- Side wall of a robotic hand's forearm; ties the motor deck and guides to two face plates. Ten a year, dry lab.
- Datum: forearm's bottom and middle. Inner parts end at x 43.8. Plates lie outside y ±32, are 90 wide, and have 62 mm windows up to z 325.
- Stands on a rim at z 5; ends below z 421.8.
- Screws through the wall: M4 at z 11 (y ±21) and z 95 (y 0, ±15); M3 at z 153 and 221 (y 0) and 345.8 (y ±22); 2.9 mm tapping screws at z 279.3 (y ±22). M12 connector at z 36.
- Drops over a 4 mm dowel at z 11, y 0.
- M3 threads for the plates: x 36 at z 11, 33, 131, 223, 315; x 32 at 344.8; x 27 at 363.8 and 398.8; x 30 at 410.8. In the wall: z 380.8, y ±22.
- Access to sliders at z 277 to 325, y ±18; tendons enter at z 357 to 387, y ±2 to ±17.
- Compression: 725 N.

The wall has to carry 725 N and offer threads on three faces. I fold it from 1.2 mm aluminium as a channel, 64 mm over its lips. 5052-H32 takes the 2 mm inside radius; 6061-T6 could crack there.

The lips are 14 mm wide beside the plates' windows and widen to 22.5 mm at the top, where the screws sit further in. At the slider window, beside the plate's thread at z 315, about 52 mm² remains, so the stress is 725 / 52 = 14 MPa.

Sheet of 1.2 mm holds little more than two turns of an M3 thread. Twenty clinch nuts do that job, in 4.2 mm holes drilled through a jig after folding, so that the bend's tolerance doesn't shift them. All other openings are laser-cut flat. The dowel's slot is open at the lower edge with a lead-in, so the forearm can be set down over it.

CAD program (CadQuery, mm):

```python
"""Side channel."""

import cadquery as cq

GAP = 0.2
BOND = 0.1
CAP_D = 64
WING_END = -63
CAP_RISE = 44
MOTOR_L = 42
DECK_T = 16
COUPLING_Z = DECK_T + 2.3
EYE_Z = 10
STRING_L = 200
PRE_TWIST = 5
ROW_PITCH = 15
SLIDER_EYES = (2.4, 14.5)
GUIDE_H = 50
FOOT_W = 9
FOOT_Y = 22
PLATE_W = 90
WEB_T = 1.2
BEND_R = 2
FLANGE_T = 5
FLANGE_SCREW_Y = 21
FLANGE_SCREW_Z = 11
DOWEL_D = 4
INLET_Z, INLET_D = 36, 12
DECK_Z = 45 + MOTOR_L
DECK_TOP = DECK_Z + DECK_T
STRING_Z = DECK_Z + COUPLING_Z + EYE_Z
GUIDE_TOP = STRING_Z + STRING_L - PRE_TWIST + SLIDER_EYES[1]
PLATE_TOP = GUIDE_TOP + 116
WRIST_Z = PLATE_TOP + CAP_RISE
CHANNEL_TOP = WRIST_Z + WING_END - 0.5
DISC_X, DISC_Z, SIDE_DISC_Z = 27, (PLATE_TOP - 42, PLATE_TOP - 77), (PLATE_TOP - 60, PLATE_TOP - 95)
WINDOW_X = 31
SIDE_WINDOW_Y = 18
LIP_EDGE = [(WINDOW_X, FLANGE_T), (WINDOW_X, GUIDE_TOP + 4), (26, GUIDE_TOP + 10), (26, DISC_Z[1] - 6), (22.5, DISC_Z[1] - 3), (22.5, CHANNEL_TOP)]
SIDE_PORT = [(2.2, -24), (16.7, -24), (16.7, 6), (2.2, 6)]
PLATE_SCREWS = [(30, PLATE_TOP - 30), (32, PLATE_TOP - 96), (36, FLANGE_SCREW_Z)]
COVER_SCREWS = [(36, z) for z in (33, 131, 223, 315)]
BOARD_Z = DECK_TOP + 28
BOARD_HOLES = (22, 90)
M3_CLEAR = 3.4
M4_CLEAR = 4.5
CLINCH_HOLE = 4.2


def both(points):
    return [(side * u, v) for u, v in points for side in (1, -1)]


def web_plane(z=0):
    """The web's inner face, drawn on in (y, z)."""
    return cq.Workplane("YZ", origin=(PLATE_W / 2 - WEB_T, 0, z))


def ports(corners, z):
    """The two windows by which tendons pass under a rod into the forearm."""
    port = web_plane(z).polyline(corners).close().extrude(WEB_T).edges("|X").fillet(1)
    return port.mirror("XZ", union=True)


LIP_NUTS = [*PLATE_SCREWS, *COVER_SCREWS, *[(DISC_X, z) for z in DISC_Z]]
WEB_NUTS, WEB_DISCS = [both([(FOOT_Y, z)]) for z in SIDE_DISC_Z]
FLANGE_SCREWS, DECK_SCREWS = both([(FLANGE_SCREW_Y, FLANGE_SCREW_Z)]), [(y, DECK_Z + DECK_T / 2) for y in (-ROW_PITCH, 0, ROW_PITCH)]
BAR_SCREWS, GUIDE_SCREWS = [(0, BOARD_Z + v) for v in BOARD_HOLES], both([(FOOT_Y, GUIDE_TOP - GUIDE_H + FOOT_W / 2)])


def web_openings():
    """All that is cut in a side channel's web but the clinch nuts' holes and the dowel's slot."""
    # to reach the sliders; their guide closes it
    window = (
        web_plane(GUIDE_TOP - GUIDE_H / 2 + 1)
        .rect(2 * SIDE_WINDOW_Y, GUIDE_H - 2)
        .extrude(WEB_T)
        .edges("|X")
        .fillet(2)
    )
    holes = (
        web_plane()
        .pushPoints([*BAR_SCREWS, *GUIDE_SCREWS, *WEB_DISCS])
        .circle(M3_CLEAR / 2)
        .extrude(WEB_T)
        .pushPoints([*FLANGE_SCREWS, *DECK_SCREWS])
        .circle(M4_CLEAR / 2)
        .extrude(WEB_T)
        .pushPoints([(0, INLET_Z)])
        .circle((INLET_D + GAP) / 2)
        .extrude(WEB_T)
    )
    return ports(SIDE_PORT, SIDE_DISC_Z[0]).union(window).union(holes)


def dowel_slot():
    """In the web's lower edge, with a lead-in."""
    r = (DOWEL_D + BOND) / 2
    side = [(r + 1, FLANGE_T), (r, FLANGE_T + 1.5), (r, FLANGE_SCREW_Z + DOWEL_D)]
    return web_plane().polyline([*side, *[(-u, z) for u, z in side[::-1]]]).close().extrude(WEB_T)


x, y = PLATE_W / 2, CAP_D / 2
height = CHANNEL_TOP - FLANGE_T
base = cq.Workplane("XY", origin=(0, 0, FLANGE_T))
inside = (
    base.box(x - WEB_T, CAP_D - 2 * WEB_T, height, centered=(False, True, False))
    .edges("|Z and >X")
    .fillet(BEND_R)
)
lip_cut = (
    cq.Workplane("XZ")
    .polyline([(-1, FLANGE_T), *LIP_EDGE, (-1, CHANNEL_TOP)])
    .close()
    .extrude(y, both=True)
)

result = (
    base.box(x, CAP_D, height, centered=(False, True, False))
    .edges("|Z and >X")
    .fillet(BEND_R + WEB_T)
    .cut(inside)
    .cut(lip_cut)
    .cut(web_openings())
    .cut(web_plane().pushPoints(WEB_NUTS).circle(CLINCH_HOLE / 2).extrude(WEB_T))
    .cut(dowel_slot())
    .cut(cq.Workplane("XZ").pushPoints(LIP_NUTS).circle(CLINCH_HOLE / 2).extrude(y, both=True))
)
```
